- One half of a gearbox that rides on a wheel axle. A cover closes it at the joint plane, with four ST2.9 x 22 tapping screws that reach d 8.1.
- Datum: the axle's centre on that plane; x forward, z up, d into this half.
- Output gear at (0, 0): 37.1 across, d 4 to 11; its 14 mm hub runs out to d 22, with a set screw at d 18 that must stay reachable.
- Lay gear at (14, -18): wheel 32.3 across up to d 3, pinion 11.7 across up to d 11.
- Crown gear at (-6, -22): 11.7 across, ends at d 3.
- The last two turn on fixed pins, 4 x 28, centred on the joint.
- A motor pinion enters from the rear at d 0, z -22.
- Motor plate: flat at x -27, with 3.3 mm holes at d 16, z -8 and 9.
- Room: a 70 mm bore centred at z -8, x up to 30 ahead of the axle, and closing in gently beyond.
- 1.2 N m at stall; greased; 8,000 a year.

Gear centres must hold while 67 N pushes at the last mesh (1.2 N m on an 18 mm radius), so the case is moulded in glass-filled nylon. It is a tray open at the joint and at the rear, with 2 mm edges and a 2.5 mm side wall, drafted 1° from the joint.

Bosses set the end play. The output and lay gears have 0.25 mm here, the crown gear 0.4 mm. The crown gear's boss stands tall, since that gear ends only 3 mm from the joint. The pins sit in blind seats that reach d 14.3, so they can't work outward.

The output gear's hub turns in a 14.2 mm bore and leaves its set screw outside the wall.

Four posts take the cover's screws in pilots that narrow to 2.15 mm. Two feet outside the wall meet the motor plate, each with a 2.3 mm pilot 10 deep; placed there, they keep clear of the gears.

The post at (22.3, 9.4) is trimmed flush with the sloping wall's outer face. Left round, it would stand up to 0.5 mm out of the wall and widen by 0.2 mm away from the joint, so it would catch in the mould. The trim leaves 1.6 mm beside its pilot.

The part in FreeCAD (millimetres):

```python
"""Gear case: the half that carries the output gear's hub, and whose posts take the screws. Here y is up (the brief's z), and d runs toward -z."""

import FreeCAD as App
import Part
from FreeCAD import Vector
from math import acos, atan2, cos, degrees, hypot, radians, sin, tan

AXLE_AHEAD = 17
DRAFT, SLIGHT_DRAFT = 1, 0.55
PIN_SLOPE = tan(radians(SLIGHT_DRAFT))
TAP_D = 2.9
TAP_PILOT = 2.3
PILOT_L = 10
SPIGOT_L = 12.5
MODULE = 0.8
PINION_TEETH = 12
LAY_TEETH = 39
OUTPUT_TEETH = 45
CROWN_AT = (-6, -22)
CROWN_Y = 3
PIN_D = 4
PIN_L = 28
GEAR_Y = 11
OUTPUT_HUB_R = 7
PLATE_T = 2.5
FRAME_REAR, FRAME_IN, FRAME_T, FRAME_WALL = PLATE_T - AXLE_AHEAD - SPIGOT_L, 11.4, 2.5, 2
END_PLAY, CROWN_PLAY = 0.25, (0.4, 0.1)  # at each end of a gear; the crown gear's load presses it to the side with less
FRAME_OUTLINE = ((FRAME_REAR, -40), (-2, -40), (34, -37), (34, -7), (19, 22), (FRAME_REAR, 22))
FRAME_CORNER_R = 4.5
FRAME_POSTS, POST_R = ((22.3, 9.4), (-20.5, -36.6), (-20, 18.6), (29.5, -32.8)), 3.2
FOOT_Y, FOOT_ZS, FOOT_L = 16, (-8, 9), 11.5


def polar(r, angle, centre=(0, 0)):
    return centre[0] + r * cos(radians(angle)), centre[1] + r * sin(radians(angle))


def bearing(start, end):
    return degrees(atan2(end[1] - start[1], end[0] - start[0]))


LAY_SPAN, OUTPUT_SPAN, CROWN_SPAN = MODULE * (PINION_TEETH + LAY_TEETH) / 2, MODULE * (PINION_TEETH + OUTPUT_TEETH) / 2, hypot(*CROWN_AT)
LAY_AT = polar(OUTPUT_SPAN, bearing((0, 0), CROWN_AT) + degrees(acos((OUTPUT_SPAN**2 + CROWN_SPAN**2 - LAY_SPAN**2) / (2 * OUTPUT_SPAN * CROWN_SPAN))))


def turned(at, side, *points):
    """A closed outline of straight lines, given as (radius, d), revolved about the upright axis through `at`."""
    x, y = at
    corners = [Vector(x + r, y, side * d) for r, d in points]
    face = Part.Face(Part.makePolygon(corners + corners[:1]))
    return face.revolve(Vector(x, y, 0), Vector(0, 0, 1), 360)


def outward(start, end):
    """The unit normal that points out of the frame from one of its sides."""
    length = hypot(end[0] - start[0], end[1] - start[1])
    return Vector((end[1] - start[1]) / length, (start[0] - end[0]) / length, 0)


def frame_outline(inset, z):
    """The gear frame seen along the axle, drawn in by `inset` and carried on past its open rear."""
    rear = FRAME_REAR - 20
    r = FRAME_CORNER_R - inset
    first = Vector(rear, FRAME_OUTLINE[0][1] + inset, z)
    last = Vector(rear, FRAME_OUTLINE[-1][1] - inset, z)
    edges, start = [], first
    for before, corner, after in zip(FRAME_OUTLINE, FRAME_OUTLINE[1:], FRAME_OUTLINE[2:]):
        n1, n2 = outward(before, corner), outward(corner, after)
        middle = n1 + n2
        centre = Vector(corner[0], corner[1], z) - middle * (FRAME_CORNER_R / (1 + n1.dot(n2)))
        a, b, c = centre + n1 * r, centre + middle * (r / middle.Length), centre + n2 * r
        edges += [Part.LineSegment(start, a).toShape(), Part.Arc(a, b, c).toShape()]
        start = c
    edges += [Part.LineSegment(start, last).toShape(), Part.LineSegment(last, first).toShape()]
    return Part.Wire(edges)


def frame_block(inset, length, side):
    """The frame's outline drawn out to `length`, with draft."""
    return Part.makeLoft([frame_outline(inset, 0), frame_outline(inset + length * tan(radians(DRAFT)), side * length)], True, True)


def frame_room(side):
    """The room for the gears in one half."""
    return frame_block(FRAME_WALL, FRAME_IN, side)


def within_walls(boss, side):
    """A post or boss, cut off halfway through the walls, so that none stands out of their drafted outer face and catches in the mould."""
    return boss.common(frame_block(FRAME_WALL / 2, 2 * FRAME_IN, side))


PIN_SEAT = (PIN_D + 0.05, PIN_L / 2 + 0.3)
side = -1
bosses = [(CROWN_AT, 3.4, CROWN_Y + CROWN_PLAY[0], *PIN_SEAT), (LAY_AT, 3.8, GEAR_Y + END_PLAY, *PIN_SEAT),
          ((0, 0), OUTPUT_HUB_R + 2, GEAR_Y + END_PLAY, 2 * OUTPUT_HUB_R + 0.2, None)]
screw_d = TAP_PILOT - 0.15

outer = FRAME_IN + FRAME_T
half = frame_block(0, outer, side).cut(frame_room(side))
half = half.cut(Part.makeBox(30, 100, 40, Vector(FRAME_REAR - 30, -60, -20)))

for y in FOOT_ZS:  # feet for the motor plate's screws
    centre = Vector(FRAME_REAR, y, side * FOOT_Y)
    corners = [Vector(FRAME_REAR, v, side * d) for v, d in (
        (y - POST_R, outer - 0.5), (y + POST_R, outer - 0.5), (y + POST_R - 0.25, FOOT_Y + 0.4), (y - POST_R + 0.25, FOOT_Y + 0.4))]
    web = Part.Face(Part.makePolygon(corners + corners[:1])).extrude(Vector(FOOT_L, 0, 0))
    foot = Part.makeCylinder(POST_R - 0.2, FOOT_L, centre, Vector(1, 0, 0)).fuse(web)
    half = half.fuse(foot).removeSplitter()
    half = half.cut(Part.makeCylinder(TAP_PILOT / 2, PILOT_L, centre, Vector(1, 0, 0)))

posts = [(at, POST_R - 0.3, 0, screw_d, PILOT_L if screw_d < TAP_D else None) for at in FRAME_POSTS]
for at, radius, end, bore, floor in posts + bosses:
    top = max(outer, floor + 1.5) if floor else outer
    flare = (FRAME_IN - end) * tan(radians(DRAFT))
    boss = turned(at, side, (0, end), (radius, end), (radius + flare, FRAME_IN), (radius + flare, outer - 0.2), (radius + flare - 0.3, top), (0, top))
    half = half.fuse(within_walls(boss, side)).removeSplitter()
    depth = floor or outer
    mouth = bore / 2 + (depth - end) * PIN_SLOPE
    half = half.cut(turned(at, side, (0, end), (mouth + 0.3, end), (mouth, end + 0.3), (bore / 2, depth), (0, depth)))

result = half.removeSplitter()
Part.show(result)
```
